Two of these place a slide-in feeder on its machine, so 8,000 are needed a year. Each stands on the front edge of an aluminium frame, in a bored hole 3.00 mm across and 7 mm deep, and enters a 5 mm hole in the machine, 6 mm deep. The operator pushes the feeder home by hand, slightly out of line, many times a day. If the feeder is knocked at its far end, one pin may take 150 N sideways. It works dry, indoors.

Repeated entry into the machine's hole calls for a hard, rustproof surface. I turn the pin from 420 stainless, harden it to 50 HRC and grind seat and head.

The head is 4.98 mm across, 0.02 under the machine's hole. It stands out 5 mm: the first half is straight and locates, and the outer half tapers to 2.2 mm to find the hole when the feeder arrives out of line.

The seat is 3.02 mm across and 6 mm long, so it presses into the 3.00 mm bore and leaves 1 mm of depth below it. A slight taper starts it straight. The step up to the head stops on the frame and fixes how far the pin stands out.

With 150 N at the end of the straight part, 2.5 mm out, the seat sees 375 N·mm, or about 140 MPa. That is low for hardened 420.

The model, in OpenSCAD:

```openscad
// Locating pin.

$fn = 96;

PRESS = 0.02;
PIN_D = 5;
PIN_SEAT_D = 3;
PIN_SEAT_L = 6;
PIN_OUT = 5;

seat = (PIN_SEAT_D + PRESS) / 2;
r = (PIN_D - PRESS) / 2;

// A section of (radius, z) corners revolved about z.
rotate_extrude()
    polygon([
        [0, -PIN_SEAT_L],
        [seat - 0.2, -PIN_SEAT_L],
        [seat, 0.6 - PIN_SEAT_L],
        [seat, 0],
        [r, 0],
        [r, PIN_OUT / 2],
        [r - 1.4, PIN_OUT],
        [0, PIN_OUT]
    ]);
```
